- Hand lever that pulls a drone's folding arm tight and keeps it so.
- Datum: its pivot, an 8 mm pin 17 mm long, with the lever shut; x outward along the arm, y toward the arm's tube.
- It pushes on two ribs, 9.5 mm apart and each 6.75 mm thick, in a hollow of 5 mm radius centred at (-5.8, -1.55).
- The arm's tube, 50 mm across, has its surface at y = 16.
- Between the ribs runs the link that the pin pulls: a 7 mm hexagon, then 9 mm springs and a screw head out to x = 16.75.
- A catch's tooth drops in at x = 25; its edge is at y = 4.2.
- The link pulls 1,350 N shut, 1,750 N over centre.
- Worked by one bare or gloved hand. Rain, grit.
- 400 a year.

The hollow lies 6 mm from the pin and 15° past the line of pull, so the springs themselves hold the lever shut with 1,350 x 6 x sin 15° = 2.1 N m. Opening has to beat that and about as much friction, some 4.5 N m. With the finger 68 mm out, that is about 66 N, fair for one hand.

Only 2.5 mm of metal stays between the pin's bore and the flank, so I take 7075-T6, milled from a block with the profile in one set-up. A saw cuts the 9.5 mm slot for the link in the same set-up, to x = 18, past the screw head. An 80 mm saw is too small: beside the nose it leaves 22 mm for the arbor's collar, no more than such a saw's bore. So the slot is drawn for a 100 mm saw centred at x = -32, which leaves 42 mm. The nose has a 5 mm radius to fill the hollow, and hard anodising against wear.

The lever is 6 mm thick, and 5 mm over the tube, with its back at y = 5, just clear of the tooth. It dips to rest on the tube, which is its stop, at x = 37 to 42, and then turns up. A gloved finger needs about 20 mm, and a tip turned up only at its end would leave 8 mm, closing to nothing 10 mm further in. So the underside lies at y = -4 from x = 61 to the end at x = 78. I rest the lever this near the pin to keep it short: run on to x = 95, it would strike the drone's canopy when it is swung open on a front arm.

The part in CadQuery (millimetres):

```python
"""Lock handle. A toggle whose round nose turns in the ribs' hollow. Shut, it lies past centre with its lever on the tube; open, its heel meets the ribs."""

import math
import cadquery as cq


def sin(degrees):
    return math.sin(math.radians(degrees))


def cos(degrees):
    return math.cos(math.radians(degrees))


def tan(degrees):
    return math.tan(math.radians(degrees))


def polar(radius, degrees):
    return radius * cos(degrees), radius * sin(degrees)


def outline(points):
    """A polygon sketch; a third number on a point rounds that corner."""
    corners = [p[:2] for p in points]
    sketch = cq.Sketch().polygon([*corners, corners[0]])
    for x, y, r in points:
        sketch = sketch.reset().vertices(cq.selectors.NearestToPointSelector((x, y, 0))).fillet(r)
    return sketch.reset()


TUBE_D = 50
PIN_D = 8
LOCK_Y = -41
SHORT_PIN_L = 17
STUD_SLOT_W = 9.5
CAM_R = 5
CAM_THROW = 6
CAM_PAST_CENTRE = 15
CAM_NOSE = cq.Vector(*polar(CAM_THROW, 180 + CAM_PAST_CENTRE))
HANDLE_L, HANDLE_FORK_L, HANDLE_HEEL_X, HANDLE_BACK, HANDLE_T, HANDLE_WEDGE, HANDLE_SAW_D = 78, 18, 14, 5, 6, 35, 100
HANDLE_TUBE_Y = -LOCK_Y - TUBE_D / 2
HANDLE_GRIP_Y = HANDLE_TUBE_Y - 20  # room for a gloved finger between grip and tube

flank, belly = CAM_NOSE.y - CAM_R, HANDLE_BACK + HANDLE_T
tip = CAM_NOSE.x - CAM_R / tan(HANDLE_WEDGE / 2)
profile = outline([
    (tip, flank, CAM_R), (HANDLE_HEEL_X, flank, 2), (HANDLE_HEEL_X, HANDLE_BACK, 3.5),
    (28, HANDLE_BACK, 8), (37, HANDLE_TUBE_Y - 5, 6), (43, HANDLE_TUBE_Y - 5, 4),
    (54.5, HANDLE_GRIP_Y - 5, 10), (HANDLE_L, HANDLE_GRIP_Y - 5, 3), (HANDLE_L, HANDLE_GRIP_Y, 1), (57.5, HANDLE_GRIP_Y, 5),
    (46, HANDLE_TUBE_Y, 6), (34.5, HANDLE_TUBE_Y, 8), (27, belly, 8), (tip + (belly - flank) / tan(HANDLE_WEDGE), belly, 6),
])
saw = (
    cq.Workplane("XY")
    .cylinder(STUD_SLOT_W, HANDLE_SAW_D / 2)
    .translate((HANDLE_FORK_L - HANDLE_SAW_D / 2, 0, 0))
)
pin_bore = cq.Workplane("XY").cylinder(SHORT_PIN_L, PIN_D / 2)

handle = (
    cq.Workplane("XY")
    .placeSketch(profile)
    .extrude(SHORT_PIN_L / 2, both=True)
    .cut(saw)
    .cut(pin_bore)
)

result = handle
```
